- Two identical pieces of this kind close face to face into the hollow wheel of a desk toy, for good, without screws or glue. 200 a year.
- Datum: the wheel's axis, and the parting plane at 0. Distances run outward.
- Inside hangs a weight of 18.8 mm radius that reaches to 10 mm, with a hub of 4.5 mm radius at that face. It stands still while the wheel turns.
- PLA journals of 6.4 mm carry the wheel. One ends at 13.2 mm. The other widens at 45 degrees from 12.7 mm to a 9 mm boss at 14.0 mm.
- An arm passes outside: its bar at 16.2 mm, and over the tread at 25.2 mm radius.
- A hand may press the tread with 50 N, 3.75 mm from the parting.
- The toy's centre of mass lies 2 mm below the axis. It must not tip at 15 degrees sideways.
- Hard tables, dust, no oil, no trimming of prints.

Because both pieces are the same, each carries three lips and three rebates in turn round the rim. The lips, 1 mm thick and 3 mm high, centre the halves with 0.1 mm of play. In each lip stands a hook 0.9 mm thick and 12.4 mm long. It bends 0.6 mm, which is 1.5 × 0.9 × 0.6 / 12.4² = 0.5% strain, and its square ledge then locks. PETG takes that, and the knocks.

The rim is 2.7 mm thick at 22.5 mm radius. The tread runs to 7.5 mm from the parting, where 15 degrees needs 5.5 mm. The hooks' slots stop short of the tread's edge, so the wall there is whole. A 0.4 mm groove keeps the seam off the table.

Printed side down, bore and tread come out round. The 6.8 mm bore is countersunk 1.4 mm to clear the boss's cone, and a small collar leaves the weight 0.2 mm at each end.

CAD program (CadQuery, mm):

```python
"""Wheel half. One of two equal cups. The axis is Z, the side lies on z = 0 and the parting at HALF_W."""

import math
import cadquery as cq

LEAD_IN = 0.4  # on bore and lips; also the gap past the ends of lips and hooks
BARB_LAND = 0.2  # the flat tip of every barb
BARB_RAMP = 30  # degrees, the lead-in of every barb
NOTCH_PLAY = 0.1  # round a barb's tip
WHEEL_R = 22.5
HALF_W = 13.6  # the halves meet in the middle of the groove
TREAD_HALF_W = 7.5
SHOULDER_R = 3.5
SHOULDER_ANGLE = 60
SIDE_R = 18
BEVEL = 2.3
GROOVE_W = 3.7
GROOVE_DEPTH = 0.4
ROOM_R = 19.8
ROOM_W = 22
ROOM_BEVEL = 1.6
LIPS = 3
LIP_T = 1
LIP_H = 3
LIP_PLAY = 0.1  # a side
LIP_END_PLAY = 1  # degrees at each end
HOOK_T = 0.9
HOOK_ANGLE = 14
HOOK_ROOT = 7.2  # below the parting; the wall stays whole under the tread's edge, where the floor bears
HOOK_REACH = 5.2  # to the barb, past the parting
HOOK_GAP = 0.5  # behind the hook
HOOK_SLIT = 2  # degrees beside the hook
HOOK_CATCH = 0.6
HOOK_LEDGE = 0.4  # the square part of the catch, over a 45 degree corbel
HOOK_PLAY = 0.2  # behind the corbel, as the ledge and the notch's roof are printed over air and droop toward each other
BORE_D = 6.8
BORE_SINK = 1.4  # sets the running gap back from the wheel's side, behind the boss
END_FLOAT = 0.4  # between the wheel's thrust collars and the weight
WEIGHT_GAP = 1  # all round the weight
HUB_R = 4.5  # the weight's hub and the wheel's thrust collars
WEIGHT_R = ROOM_R - WEIGHT_GAP
WEIGHT_W = ROOM_W - 2 * WEIGHT_GAP


def run(rise, angle):
    """The length of a ramp."""
    return rise / math.tan(math.radians(angle))


def sector(angle, *points):
    """A profile of (radius, height) points, turned about Z evenly to both sides of +X."""
    return (
        cq.Workplane("XZ")
        .polyline(points)
        .close()
        .revolve(angle, (0, 0, 0), (0, 1, 0))
        .rotate((0, 0, 0), (0, 0, 1), -angle / 2)
    )


bore_r, floor, thrust_face = BORE_D / 2, HALF_W - ROOM_W / 2, HALF_W - (WEIGHT_W + END_FLOAT) / 2
groove_r, groove_edge = WHEEL_R - GROOVE_DEPTH, HALF_W - GROOVE_W / 2
tread_edge, bevel_foot = (WHEEL_R, HALF_W - TREAD_HALF_W), (SIDE_R + BEVEL, BEVEL)

span, slot_angle = 180 / LIPS, HOOK_ANGLE + 2 * HOOK_SLIT
lip_r, lip_top = ROOM_R + LIP_T, HALF_W + LIP_H
rebate_r, rebate_floor = lip_r + LIP_PLAY, HALF_W - LIP_H - LEAD_IN
hook_in, hook_root, relief_r = lip_r - HOOK_T, HALF_W - HOOK_ROOT, lip_r + HOOK_GAP
barb_r, barb_z = rebate_r + HOOK_CATCH, HALF_W + HOOK_REACH
ledge_r, hook_top = barb_r - HOOK_LEDGE, barb_z + BARB_LAND + run(barb_r - lip_r, BARB_RAMP)
notch_r, notch_top = barb_r + NOTCH_PLAY, HALF_W - HOOK_REACH + ledge_r - rebate_r + HOOK_PLAY
notch_tip, notch_floor = HALF_W - HOOK_REACH - BARB_LAND - NOTCH_PLAY, 2 * HALF_W - hook_top - LEAD_IN

rebate = sector(span + LIP_END_PLAY,
                (WEIGHT_R, rebate_floor), (rebate_r, rebate_floor), (rebate_r, lip_top), (WEIGHT_R, lip_top))
notch = sector(slot_angle,
               (WEIGHT_R, notch_floor), (rebate_r, notch_floor), (notch_r, notch_tip), (notch_r, notch_top),
               (rebate_r, notch_top), (rebate_r, rebate_floor), (WEIGHT_R, rebate_floor))
relief = sector(slot_angle,
                (WEIGHT_R, hook_root), (relief_r, hook_root), (relief_r, lip_top), (WEIGHT_R, lip_top))
hook = sector(HOOK_ANGLE,
              (hook_in, hook_root), (lip_r, hook_root), (lip_r, barb_z - (ledge_r - lip_r)), (ledge_r, barb_z),
              (barb_r, barb_z), (barb_r, barb_z + BARB_LAND), (lip_r, hook_top), (hook_in, hook_top))


def shoulder(angle):
    """The point of the shoulder's arc at an angle below the tread's edge."""
    a = math.radians(angle)
    return tread_edge[0] - SHOULDER_R * (1 - math.cos(a)), tread_edge[1] - SHOULDER_R * math.sin(a)


# Cup: shoulder, cove, bevel, side, bore, thrust collar, room, lip, parting, groove and tread
half = (
    cq.Workplane("XZ")
    .moveTo(*tread_edge)
    .threePointArc(shoulder(SHOULDER_ANGLE / 2), shoulder(SHOULDER_ANGLE))
    .tangentArcPoint(bevel_foot, relative=False)
    .polyline([(SIDE_R, 0), (bore_r + BORE_SINK, 0), (bore_r, BORE_SINK),
               (bore_r, thrust_face - LEAD_IN), (bore_r + LEAD_IN, thrust_face),
               (HUB_R, thrust_face), (HUB_R + thrust_face - floor, floor),
               (ROOM_R - ROOM_BEVEL, floor), (ROOM_R, floor + ROOM_BEVEL),
               (ROOM_R, lip_top), (lip_r - LEAD_IN, lip_top), (lip_r, lip_top - LEAD_IN), (lip_r, HALF_W),
               (groove_r, HALF_W), (groove_r, groove_edge + GROOVE_DEPTH), (WHEEL_R, groove_edge)],
              includeCurrent=True)
    .close()
    .revolve(360, (0, 0, 0), (0, 1, 0))
)
# Rebates for the other half's lips, each with a notch for its hook
pocket = rebate.union(notch)
for i in range(LIPS):
    half = half.cut(pocket.rotate((0, 0, 0), (0, 0, 1), 2 * i * span))
# A hook in the middle of each lip, standing free of lip and rim
for i in range(LIPS):
    angle = (2 * i + 1) * span
    half = half.cut(relief.rotate((0, 0, 0), (0, 0, 1), angle))
    half = half.union(hook.rotate((0, 0, 0), (0, 0, 1), angle))

result = half
```
